Housing of a robot's shoulder joint. It encloses the drive and carries the upper arm, at right angles to the joint's axis. Heights are along that axis from the output face.

- Drive: 170 mm across up to 54 mm, where it is drawn against a face by twelve M6 on a 158 mm circle, with a 5 mm dowel. Then 131 mm across to 134 mm, and a 137 mm circuit board at 174 mm.
- Upper arm: axis at 106 mm height, end face 103 mm from the joint's axis. Flange 184 mm, pilot 134 × 4 mm, eighteen M5 on a 164 mm circle.
- Cap: 178 mm across, meeting the housing on a plane that slopes 30 degrees, 149 mm high on the axis and highest over the arm.
- A rubber band from the next link laps onto a 174 mm land, 4 mm wide, at the output edge.
- A 10 mm cable passes from drive to arm.
- Load: 840 N m peak. Outdoors.
- 40 a year.

Two hollow bodies crossing at right angles, 40 a year: sand casting in A356 gives the shape with a core and without a die. Bores, faces and threads are machined afterwards.

The barrel is 178 mm across with 5 mm walls. The drive's bore is 170 mm, which leaves 4 mm round it, and ends at a ledge 20 mm thick, open to 144 mm so that the motor passes. The M6 threads are 14.5 mm deep in it. At the band's land only 2 mm of wall is left, but there it carries nothing except the band.

The branch is short, because the arm's face lies just 14 mm outside the barrel. It widens from 156 to 184 mm for the flange, and an 8 mm blend runs round its root. At peak torque the worst of the eighteen screws takes 4 × 840 / (18 × 0.164) = 1.1 kN.

The sloping rim keeps metal above the branch, up to 200 mm, and drops to 98 mm behind, where it opens the drive for service.

The model, in build123d:

```python
"""Shoulder housing."""

from collections import namedtuple
from functools import cache
from math import cos, hypot, radians, sin, tan
from build123d import *

LEAD = 0.5  # lead-in chamfer
EDGE = 0.3  # broken edge
SEAM = 1  # running gap between two links
LAND = 4
PITCH = {2.5: 0.45, 3: 0.5, 4: 0.7, 5: 0.8, 6: 1, 8: 1.25, 10: 1.5, 12: 1.75}
TAP_DRILL = {2.5: 2.05, 3: 2.5, 4: 3.3, 5: 4.2, 6: 5, 8: 6.8, 10: 8.5, 12: 10.2}
CLEARANCE = {2.5: 2.9, 3: 3.4, 4: 4.5, 5: 5.5, 6: 6.6, 8: 9, 10: 11, 12: 13.5}
HEAD = {2.5: 4.5, 3: 5.5, 4: 7, 5: 8.5, 6: 10, 8: 13, 10: 16, 12: 18}  # ISO 4762
SUNK_HEAD = 2.24  # ISO 10642, times the thread
SUNK_BELOW = 0.4  # a countersunk head under a round face
DRILL_POINT = 118
CAP_SLANT = 30
BAND_WALL = 2
CAST_STOCK = 2.5
BEARING_WIDTH = 7
SPRING_GAP = 1
RETAINER = 1.5
SNAP_PLAY, SNAP_COLLAR = 0.1, 1.6  # of the snap ring in its groove, and the shaft left behind it
BOARD = 1.6
ENCODER_RING = 5
OUTPUT_RING = 2
RIDE = 0.5
TRACKS, TRACK_GAP = (5.5, 4), 1.5  # widths of the output ring and the motor ring under the read head, and the gap between them
RING_SCREWS = 12  # through the reducer's outer ring
Mouth = namedtuple("Mouth", "d bore band m screw screws dowel")


class JointSize:
    """A size of joint, with the heights at which its parts are stacked."""

    def __init__(self, **given):
        vars(self).update(given)
        self.hub_z = -SEAM - self.band - 1
        self.ring_z = self.spline_z + self.spline_h
        self.brim_z = self.ring_z + self.ring_h
        self.motor_z = self.brim_z + self.brim
        self.seat_z = self.motor_z + self.flange
        self.front_bearing_z = self.seat_z + SPRING_GAP
        self.stator_z = self.front_bearing_z + BEARING_WIDTH + 3
        self.rotor_z = self.stator_z + (self.stator_h - self.stack) / 2
        self.back_z = self.stator_z + self.stator_h + 3
        self.brake_z = self.back_z + self.shield
        self.snap_z = self.brake_z - RETAINER
        self.rear_bearing_z = self.snap_z - BEARING_WIDTH
        self.flats_z = self.brake_z + SNAP_PLAY + SNAP_COLLAR
        self.head_z = self.brake_z + self.low_post
        self.encoder_z = self.head_z - RIDE - ENCODER_RING
        self.shaft_end = self.head_z - 2 * RIDE - OUTPUT_RING
        self.head_bore = self.tube_bearing_d - 2
        self.output_ring_d = self.head_bore + 2 * TRACKS[0]
        self.motor_ring_d = self.output_ring_d + 2 * (TRACK_GAP + TRACKS[1])
        self.tube_bearing_z = self.head_z + 0.7
        self.board_z = self.head_z + 5
        self.post_z = self.board_z + BOARD + self.high_post
        self.motor_d = self.stator_d + 4 * self.post_m
        self.post_circle = self.stator_d + 2 * self.post_m
        self.board_d = self.post_circle + 3.5 * self.post_m
        self.seam_z = self.top - self.crown - 1.5 - self.d / 2 * tan(radians(CAP_SLANT))
        self.plug_r = 0.41 * self.post_circle
        self.way_r = (self.board_d + self.cable) / 2 + 1  # where cables rise past the board
        self.mouth = Mouth(self.d, self.hub_d, self.band, self.seam_m, self.seam_screw, self.seam_screws, self.seam_dowel)


LARGE = JointSize(
    name="Large", d=178, wall=5, top=224, crown=22, branch_z=106, blend=8,
    band=18, hub_d=158, seam_m=6, seam_screw=16, seam_screws=16, seam_dowel=(6, 16, 22.5),
    reducer=40, ratio=160, flex_d=102, spline_z=-5, spline_h=17, spline_d=135, out_circle=122, out_m=8, out_screw=35, out_screws=8,
    ring_d=170, ring_h=30, race_d=140, brim=4, ring_circle=158, ring_m=6, ring_screw=55, ring_dowel=5, flange=8, ledge=20, ledge_d=144,
    stator_d=115, stator_h=54, stack=40, rotor_d=73, rotor_bore=56, journal=45, bearing_d=58, bearing="6809", shaft_bore=36,
    track=42, seal_d=52, nose=40, nose_seal_d=47, shield=12, brake_d=100, brake_h=26, brake_circle=90, brake_screw=35,
    tube_d=32, tube_wall=3, tube_seat=30, tube_bearing_d=37, tube_bearing="6706", waves=6, snap_ring=(43.8, 1.5, 2.3),
    post_m=4, low_post=35, high_post=25, cap_screw=25, cable=10, core=2.8, lead=3, plug_h=26,
    motor_torque=5, rated=585, peak=840, watts=1100, amps=(26, 37), brake_torque=8,
    grams=dict(stator=1850, rotor=500, brake=1100, flexspline=380, spline=790, wave=750, outer=1660, inner=1520))
MEDIUM = JointSize(
    name="Medium", d=158, wall=5, top=188, crown=21, branch_z=95, blend=7,
    band=16, hub_d=138, seam_m=5, seam_screw=16, seam_screws=16, seam_dowel=(6, 16, 22.5),
    reducer=32, ratio=120, flex_d=82, spline_z=-5, spline_h=14, spline_d=110, out_circle=100, out_m=6, out_screw=30, out_screws=8,
    ring_d=142, ring_h=24, race_d=116, brim=3.5, ring_circle=132, ring_m=5, ring_screw=45, ring_dowel=4, flange=6.5, ledge=17, ledge_d=120,
    stator_d=85, stator_h=50, stack=36, rotor_d=53, rotor_bore=42, journal=35, bearing_d=47, bearing="6807", shaft_bore=27,
    track=32, seal_d=42, nose=30, nose_seal_d=37, shield=10, brake_d=80, brake_h=19, brake_circle=70, brake_screw=30,
    tube_d=22, tube_wall=2.5, tube_seat=20, tube_bearing_d=27, tube_bearing="6704", waves=5, snap_ring=(33.9, 1.5, 2.3),
    post_m=4, low_post=25, high_post=15, cap_screw=25, cable=10, core=2.8, lead=2.5, plug_h=26,
    motor_torque=3.2, rated=280, peak=455, watts=800, amps=(19, 31), brake_torque=5,
    grams=dict(stator=930, rotor=220, brake=600, flexspline=245, spline=440, wave=390, outer=970, inner=890))
LARGE_MOUTH = LARGE.mouth
ARM_MOUTH = Mouth(138, 118, 16, 5, 16, 16, (6, 16, 22.5))
Branch = namedtuple("Branch", "joint end root mouth")
BASE_BRANCH = Branch(LARGE, 139, 156, LARGE_MOUTH)
SHOULDER_BRANCH = Branch(LARGE, 103, 156, None)
ELBOW_BRANCH = Branch(MEDIUM, 128, 124, ARM_MOUTH)
ARM_FLANGE_D = 184
ARM_CIRCLE = 164
ARM_SCREWS = 18
ARM_M = 5
ARM_PILOT_D, ARM_PILOT_H = 134, 4
Holes = namedtuple("Holes", "places d depth through tap thread recess sink ream fine", defaults=(False, 0, 0, None, 0, False, 0))


def tapped(places, m, thread, through=False):
    """Tapped holes; a blind one is drilled three pitches deeper than its thread."""
    return Holes(list(places), TAP_DRILL[m], thread if through else thread + 3 * PITCH[m], through, m, thread)


def passing(places, m, depth, counterbore=0, sink=0):
    """Clearance holes, plain, counterbored or countersunk."""
    return Holes(list(places), CLEARANCE[m], depth, True, recess=(HEAD[m] + 1, counterbore) if counterbore else None, sink=sink)


def reamed(places, d, depth, through=True):
    return Holes(list(places), d, depth, through, ream=True)


def drill(*patterns):
    """Cuts patterns of holes into the part being built; each hole goes down its place's z."""
    for h in patterns:
        r = h.d / 2
        side = [(r, 0), (r, -h.depth)]
        if h.tap:
            side = [(h.tap / 2, 0), (h.tap / 2, -h.thread)] + ([] if h.through else [(r, -h.thread), (r, -h.depth)])
        if h.recess:
            side[:1] = [(h.recess[0] / 2, 0), (h.recess[0] / 2, -h.recess[1]), (r, -h.recess[1])]
        if h.sink:
            side[:1] = [(h.sink / 2, 0), (r, r - h.sink / 2)]
        tip = -h.depth - (0 if h.through else r / tan(radians(DRILL_POINT / 2)))
        with Locations(*h.places):
            add(spun([(0, LEAD), (side[0][0] + LEAD * bool(h.sink), LEAD), *side[1:], (0, tip)]), mode=Mode.SUBTRACT)


def chamfered(points):
    """An outline whose corners (u, v, size) are broken."""
    out = []
    for before, here, after in zip(points[-1:] + points[:-1], points, points[1:] + points[:1]):
        if len(here) == 2:
            out.append(here)
            continue
        for other in (before, after):
            share = here[2] / hypot(other[0] - here[0], other[1] - here[1])
            out.append((here[0] + (other[0] - here[0]) * share, here[1] + (other[1] - here[1]) * share))
    return out


def half_section(points):
    """The face (radius, z) that a round part is revolved from."""
    return Face(Wire.make_polygon([(r, 0, z) for r, z in chamfered(list(points))]))


def spun(points):
    return Solid.revolve(half_section(points), 360, Axis.Z)


def polar(r, angle, z=0):
    return (r * cos(radians(angle)), r * sin(radians(angle)), z)


UP, DOWN = Rot(0, 0, 0), Rot(180, 0, 0)
RIGHT = Rot(0, 90, 0)
ON_FLOOR = (Align.CENTER, Align.CENTER, Align.MIN)


def circle_of(d, count, z, facing=UP, start=0):
    return [Pos(polar(d / 2, start + 360 * k / count, z)) * facing for k in range(count)]


def spokes(d, count, z):
    """Places round a cylinder, facing outward."""
    return [Rot(0, 0, 360 * (k + 0.5) / count) * Pos(d / 2, 0, z) * RIGHT for k in range(count)]


def dowel_place(mouth, d, z):
    return Rot(0, 0, mouth.dowel[2]) * Pos(d / 2, 0, z - mouth.band / 2) * RIGHT


def mouth_holes(mouth):
    """For the screws and the dowel. In a mouth's own frame its end is z = 0, and its body lies below."""
    seat = mouth.d - 2 * BAND_WALL
    wall = (seat - mouth.bore) / 2 + 0.5
    return [passing(spokes(seat, mouth.screws, -mouth.band / 2), mouth.m, wall, sink=SUNK_HEAD * mouth.m + 2 * SUNK_BELOW),
            reamed([dowel_place(mouth, seat, 0)], mouth.dowel[0], wall)]


def mouth_seats(mouth):
    """The bore and the band's seat, which are machined out of a cast mouth."""
    r, seat, depth = mouth.bore / 2, mouth.d / 2 - BAND_WALL, mouth.band + 1
    return ([(0, -depth), (r, -depth), (r, -LEAD), (r + LEAD, 0), (0, 0)],
            [(seat, -mouth.band), (seat + 6, -mouth.band), (seat + 6, 0), (seat, 0)])


def moved(patterns, place):
    return [holes._replace(places=[place * p for p in holes.places]) for holes in patterns]


def branch_frame(branch):
    return Pos(branch.end, 0, branch.joint.branch_z) * RIGHT


def seam_plane(j, lift=0):
    return Plane((0, 0, j.seam_z), x_dir=(0, 1, 0), z_dir=(-sin(radians(CAP_SLANT)), 0, cos(radians(CAP_SLANT)))).offset(lift)


def branch_outside(branch):
    """Half section of a branch, from its end back to the joint's axis."""
    if branch.mouth:
        r, collar = branch.mouth.d / 2, -branch.mouth.band - 1
        return [(0, 0), (r, 0), (r, collar), (branch.root / 2, -branch.end), (0, -branch.end)]
    r = ARM_FLANGE_D / 2
    return [(0, 0), (r, 0), (r, -7), (r - 6, -7.5, 2), (branch.root / 2, -branch.end), (0, -branch.end)]


def branch_inside(branch, past):
    """Half section of the core in a branch; it leaves a floor and machining stock in the mouth."""
    wall = branch.joint.wall
    bore, depth, d = (branch.mouth.bore, branch.mouth.band + 1, branch.mouth.d) if branch.mouth else (ARM_PILOT_D, 13, ARM_FLANGE_D - 14)
    throat = bore / 2 - 4
    return [(0, past), (throat, past), (throat, -depth - 2), (d / 2 - wall - 2, -depth - 2 - (d - bore) / 3, 2), (branch.root / 2 - wall, -branch.end), (0, -branch.end)]


def housing_outside(branch):
    """Barrel and branch, blended; the slant for the cap is cut later."""
    j = branch.joint
    with BuildPart() as body:
        with Locations(Rot(0, 0, 180)):
            Cylinder(j.d / 2, j.top, align=ON_FLOOR)
        add(branch_frame(branch) * spun(branch_outside(branch)))
        fillet([e for e in body.edges() if e.geom_type not in (GeomType.LINE, GeomType.CIRCLE)], j.blend)
    return body.part


def housing_room(branch, past=1):
    """What the core leaves hollow: the barrel with the reducer's ledge, and the branch above that ledge."""
    j = branch.joint
    r, ledge, top = j.ring_d / 2 - CAST_STOCK, j.ledge_d / 2, j.seat_z + j.ledge
    inside = j.d / 2 - j.wall
    with BuildPart() as room:
        add(branch_frame(branch) * spun(branch_inside(branch, past)))
        add(spun([(0, 0), (j.d / 2, 0), (j.d / 2, top, 2), (0, top)]).rotate(Axis.Z, 180), mode=Mode.SUBTRACT)
        if branch in (BASE_BRANCH, ELBOW_BRANCH):
            fillet([e for e in room.edges() if e.geom_type not in (GeomType.LINE, GeomType.CIRCLE)], 2.5)
        add(spun([(0, -past), (r, -past), (r, j.seat_z - CAST_STOCK, 1.5), (ledge, j.seat_z - CAST_STOCK), (ledge, top - 2), (inside, top + 3, 2),
                  (inside, j.top - j.crown + past), (0, j.top - j.crown + past)]).rotate(Axis.Z, 180))
    return room.part


def ring_dowel_place(j, z):
    """One dowel clocks the motor housing and the reducer to the casting's ledge."""
    return circle_of(j.ring_circle, 1, z, DOWN, 180 / RING_SCREWS)


def ring_dowel_top(j):
    return j.brim_z + 1 + 4 * j.ring_dowel


def ledge_holes(j):
    grip = j.seat_z - j.ring_z
    return [tapped(ring_places(j, j.seat_z), j.ring_m, j.ring_screw - grip + 1.5 * PITCH[j.ring_m]),
            reamed(ring_dowel_place(j, j.seat_z), j.ring_dowel, ring_dowel_top(j) - j.seat_z + 1, False)]


def branch_holes(branch):
    holes = mouth_holes(branch.mouth) if branch.mouth else [tapped(circle_of(ARM_CIRCLE, ARM_SCREWS, 0, start=10), ARM_M, 11)]
    return moved(holes, branch_frame(branch))


def branch_seats(branch):
    r = ARM_PILOT_D / 2
    return mouth_seats(branch.mouth) if branch.mouth else ([(0, -ARM_PILOT_H - 1), (r, -ARM_PILOT_H - 1), (r, -LEAD), (r + LEAD, 0), (0, 0)],)


@cache
def housing(branch):
    j = branch.joint
    r, land = j.ring_d / 2, j.d / 2 - BAND_WALL
    with BuildPart() as part:
        add(housing_outside(branch))
        split(bisect_by=seam_plane(j), keep=Keep.BOTTOM)
        add(housing_room(branch), mode=Mode.SUBTRACT)
        revolve(half_section([(0, 0), (r + LEAD, 0), (r, LEAD), (r, j.seat_z), (0, j.seat_z)]), Axis.Z, mode=Mode.SUBTRACT)
        revolve(half_section([(land - EDGE, 0), (j.d, 0), (j.d, LAND), (land, LAND), (land, EDGE)]), Axis.Z, mode=Mode.SUBTRACT)
        for seat in branch_seats(branch):
            add(branch_frame(branch) * spun(seat), mode=Mode.SUBTRACT)
        drill(*ledge_holes(j), *branch_holes(branch))
    return part.part


def ring_places(j, z):
    return circle_of(j.ring_circle, RING_SCREWS, z, DOWN)


result = housing(SHOULDER_BRANCH)
```
